Two of these per gripper, 80 a year, each swing one jaw. Datum: the link's pivot, a fixed 4 mm pin in the palm, with x along the link to the jaw's 4 mm pin, 45 mm away.

The link swings from -9 to +34 degrees against the gripper's axis. It is driven by a nut that slides 9.2 mm along that axis, which lies 20 mm from the pivot on the -y side. The nut has a cross slot, 6.15 mm wide, whose floor is 4.3 mm from the axis. It pushes each link with up to 650 N.

Palm and jaw both hold the link in slots 12.2 mm wide. On the +y side a parallel link passes, with its edge never nearer than 5.6 mm to the line between the pins. Outdoor use, with grit.

A swing of 43 degrees from a 9.2 mm stroke fixes the lever: 9.2 / (2 x sin 21.5°) = 12.5 mm. I set it 102.5 degrees from the link, so that it stands square to the nut's travel at mid-stroke and leans equally at both ends. Its round nose, 6 mm across, rolls in the nut's slot with 0.15 mm of play.

The body is a plain bar with round ends, 9 mm wide, which leaves the parallel link over 1 mm. It is 12 mm thick and so has 0.2 mm of play in the slots.

The lever works hardest where it leaves the pivot's boss. There 650 N on an 8 mm arm bends a section 12 x 6.3 mm to about 66 MPa. Aluminium 7075 takes that with a good margin, and the flat outline mills straight from plate. The holes are 4.03 mm, free on their pins.

The part in OpenSCAD (millimetres):

```openscad
// Driven link. With its pivot at the origin and x toward the jaw; the nut works its short lever.

$fn = 96;

PIVOT_FREE = 4.03;
LINK_L = 45;
LINK_T = 12;
LEVER = 12.5;
NOSE_R = 3;
JAW_SHUT = -9;
JAW_WIDE = 34;
JAW_MIDDLE = (JAW_SHUT + JAW_WIDE) / 2;
eps = 0.01;

module drill(spots, d, depth) {
    for (p = spots)
        translate(p)
            cylinder(d = d, h = depth + 2 * eps, center = true);
}

module jaw_link(width) {
    hull()
        for (x = [0, LINK_L])
            translate([x, 0])
                circle(d = width);
}

module lever() {
    polygon([[0, -4], [LEVER, -1.6], [LEVER, 1.6], [0, 4]]);
    translate([LEVER, 0])
        circle(NOSE_R);
}

difference() {
    linear_extrude(LINK_T, center = true)
        union() {
            jaw_link(9);
            rotate(-90 - JAW_MIDDLE)
                lever();
        }
    drill([[0, 0], [LINK_L, 0]], PIVOT_FREE, LINK_T);
}
```
